This is the pivot bearing for the elbow of a prosthetic arm, one on each side, 100 a year. The wearer's elbow is just inside it, so nothing may stand more than 2 mm in from the forearm bar's inner face, which is the datum.

Going outward from that face:

- the forearm bar's eye, 5.5 mm thick, bored 7.3 mm, which turns;
- an acetal washer, 0.5 mm thick, with the same bore;
- the upper bar's boss, fixed, from 6.25 to 12.5 mm, bored 7 mm, in printed plastic;
- an M5 pan-head screw, 8 mm long, with its 9.5 mm head at 12.5 mm.

The part must keep the eye from coming off inward, and the eye must stay free however hard the screw is tightened. It carries 70 N across the pivot. The joint swings all day, unlubricated, in sweat.

With 2 mm of room inside, a nut won't fit, so the thread goes into the bearing itself. It is tapped M5 right through, and the screw ends inside it.

Free-cutting brass turns and taps easily, doesn't rust in sweat, and runs dry against plastic. At 70 N over 7.07 × 5.5 mm the bearing pressure is only 1.8 MPa.

The barrel is 7.07 mm across, so its knurled end presses into the 7 mm bore and runs with 0.23 mm of clearance in the eye. A 12 mm flange, 0.8 mm thick, holds the eye on. It reaches 1.05 mm inside the datum face, right beside the wearer's elbow, where sharp corners could cut: so its inner rim is rounded by 0.4 mm, and the mouth of the thread is countersunk to 5.6 mm.

The barrel is 12.75 mm long. Its end comes level with the seat under the screw's head, so the head stops on brass, and 0.5 mm of end play is left for eye and washer. A 0.3 mm chamfer leads it into the boss.

CAD program (build123d, mm):

```python
"""Tapped sleeve. It carries the thread itself, as there is no room for a nut beside the elbow.

z = 0 is the flange's outer face, 0.25 mm inside the forearm bar's inner face; z points outward, to the screw's head.
"""

from build123d import *

BOSS_T = 6.25
EYE_T = 5.5
EYE_PLAY = 0.25
THRUST_T = 0.5
EYE_ROOM = EYE_T + EYE_PLAY + THRUST_T
SLEEVE_D = 7.07
SLEEVE_FLANGE_D = 12
SLEEVE_FLANGE_T = 0.8
SLEEVE_L = EYE_PLAY + EYE_ROOM + BOSS_T
SLEEVE_LEAD = 0.3
SLEEVE_ROUND = 0.4  # the flange's inner rim and the thread's mouth lie beside the wearer's elbow
SLEEVE_MOUTH_D = 5.6
PIVOT_D = 5
bore = PIVOT_D

with BuildPart() as bush:
    Cylinder(SLEEVE_FLANGE_D / 2, SLEEVE_FLANGE_T, align=(Align.CENTER, Align.CENTER, Align.MAX))
    Cylinder(SLEEVE_D / 2, SLEEVE_L, align=(Align.CENTER, Align.CENTER, Align.MIN))
    chamfer(bush.edges().group_by(Axis.Z)[-1], SLEEVE_LEAD)
    fillet(bush.edges().group_by(Axis.Z)[0], SLEEVE_ROUND)
    Hole(bore / 2)
    chamfer(bush.edges().group_by(Axis.Z)[0].sort_by(SortBy.RADIUS)[0], (SLEEVE_MOUTH_D - bore) / 2)

result = bush.part
```
